- Right side member of a folding deck chair's seat frame; its rear end stands on the floor. 20,000 a year.
- Datum: main pivot; x runs rearward. The centre line runs through the pivot along the rail, 16 mm below the top edge.
- Pivot: 6 mm rivet shoulder. Its 15 mm tail washer seats 3.5 mm below the inner face, with the tail below that face too.
- The back frame's rail lies 22 mm outside the inner face, with a 1.6 mm spacer between.
- Crossbars at x = -252 and 658, with tenons 32 mm along the rail, 9.8 mm thick and 14 mm long.
- A 20 mm prop dowel rests at x = 309, 428 or 547, its centre 16 mm above the centre line. It must slide in and out from the front.
- A hook strip lies on the inner face and top edge (16 mm above centre), with 2.9 mm screws reaching 13.5 mm deep at x = 333, 452 and 571, 4 mm above centre.
- Room: x = -325 to 760.
- Test load: 319 N up at the rear foot, 345 mm behind the front dowel position, measured level (the rail slopes down to the rear, and along it the distance is 381 mm). Outdoor use.

The front dowel position decides the section. The foot load makes 319 x 0.345 = 110 N m there. A beech rail 32 x 20 mm with a 10 mm notch would keep 22 mm of depth, and see 68 MPa against 105 to 120 MPa for clear dry beech. Soaked by rain, beech bears only about 65 MPa, so that rail would be some 5% too weak for the test load when wet. This one therefore has 4 mm more wood along its lower edge and is 36 mm deep: that leaves 26 mm under the notch and brings the stress down to 49 MPa. The pivot and crossbars stay 16 mm below the top edge. The left rail's designer is asked for the same 4 mm, so that both sides are equally strong and the chair stands level.

Each notch has a 10.5 mm radius for the 20 mm dowel, and a 35° front flank to let it slide out.

The rail is sawn from planed strip with the grain along it, then routed and drilled. Mortises are 14.5 mm deep, leaving 5.5 mm of wood outside. Corner reliefs clear the square tenons and leave 28 mm of flat cheek for glue. A 16 mm recess sinks the rivet's washer and tail. Screw pilots are 2.1 mm wide and 15 mm deep. The ends are arched, and the long edges eased by 2 mm.

The part in CadQuery (millimetres):

```python
"""Right seat rail."""

from math import cos, radians, sin
import cadquery as cq

DEPTH, THICK = 32, 20
UNDER = 4  # more wood along the lower edge, so that the front notch bears the foot load when soaked
RAIL_EDGE_R = 2
END_R = 20
END_SET = 40  # from an end to its crossbar
SEAT_FRONT, SEAT_REAR = -292, 698
MORTISE_W, TENON_L = 10, 14
RELIEF_D, RELIEF_SET = 3, 1  # drilled on each mortise corner's diagonal, so far inside both walls: clears the square tenon and spares the cheeks
TENON_PLAY = 0.2
GLUE_ROOM = 0.5
NOTCH_FIRST, NOTCH_PITCH, NOTCH_COUNT = 309, 119, 3
NOTCH_R, NOTCH_DEPTH, FLANK_ANGLE = 10.5, 10, 35
SCREW_X, SCREW_Y = 24, 4
PILOT_D = 2.1
PILOT_DEPTH = 15
PIVOT_HOLE = 6.5
RECESS_D, RECESS_DEPTH = 16, 3.5  # sinks washer and tail below the inner face
MORTISE_L = DEPTH + TENON_PLAY
RELIEFS = [(u * (MORTISE_L / 2 - RELIEF_SET), v * (MORTISE_W / 2 - RELIEF_SET)) for u in (-1, 1) for v in (-1, 1)]
SEAT_BARS = (SEAT_FRONT + END_SET, SEAT_REAR - END_SET)
NOTCHES = [NOTCH_FIRST + k * NOTCH_PITCH for k in range(NOTCH_COUNT)]
NOTCH_Y = DEPTH / 2 - NOTCH_DEPTH + NOTCH_R
SCREWS = [(x + SCREW_X, SCREW_Y) for x in NOTCHES]


def polar(length, angle):
    return cq.Vector(length * cos(radians(angle)), length * sin(radians(angle)))


def rail_blank(start, end):
    """Strip along x with eased edges and arched ends; its inner face is z = 0, the wood lies below."""
    strip = (
        cq.Workplane("YZ", origin=(start, 0, 0))
        .center(-UNDER / 2, -THICK / 2)
        .rect(DEPTH + UNDER, THICK)
        .extrude(end - start)
        .edges("|X")
        .fillet(RAIL_EDGE_R)
    )
    return (
        cq.Workplane("XY")
        .pushPoints([((start + end) / 2, -UNDER / 2)])
        .slot2D(end - start, 2 * END_R)
        .extrude(-THICK)
        .intersect(strip)
    )


def mortises(places):
    depth = TENON_L + GLUE_ROOM
    return (
        cq.Workplane("XY")
        .pushPoints([(x, 0) for x in places])
        .rect(MORTISE_L, MORTISE_W)
        .extrude(-depth)
        .pushPoints([(x + u, v) for x in places for u, v in RELIEFS])
        .circle(RELIEF_D / 2)
        .extrude(-depth)
    )


def notch_corners():
    """A notch's outline, from the top of its sloping flank round its bottom and up its rear wall, past the rail's edge."""
    r, centre = NOTCH_R, cq.Vector(0, NOTCH_Y)
    foot = centre + polar(r, -90 - FLANK_ANGLE)
    mouth = foot + polar((DEPTH / 2 - foot.y) / sin(radians(FLANK_ANGLE)), 180 - FLANK_ANGLE)
    bottom = centre + polar(r, -(90 + FLANK_ANGLE) / 2)
    return mouth, foot, bottom, centre + cq.Vector(r, 0), centre + cq.Vector(r, r)


def notch_cutter():
    mouth, foot, bottom, rear, top = notch_corners()
    return (
        cq.Workplane("XY")
        .moveTo(rear.x, rear.y)
        .lineTo(top.x, top.y)
        .lineTo(mouth.x, mouth.y)
        .lineTo(foot.x, foot.y)
        .threePointArc((bottom.x, bottom.y), (rear.x, rear.y))
        .close()
        .extrude(-THICK)
    )


rail = (
    rail_blank(SEAT_FRONT, SEAT_REAR)
    .cut(mortises(SEAT_BARS))
    .pushPoints([(0, 0)])
    .cboreHole(PIVOT_HOLE, RECESS_D, RECESS_DEPTH)
)
for x in NOTCHES:
    rail = rail.cut(notch_cutter().translate((x, 0, 0)))
rail = rail.pushPoints(SCREWS).hole(PILOT_D, PILOT_DEPTH)

result = rail
```
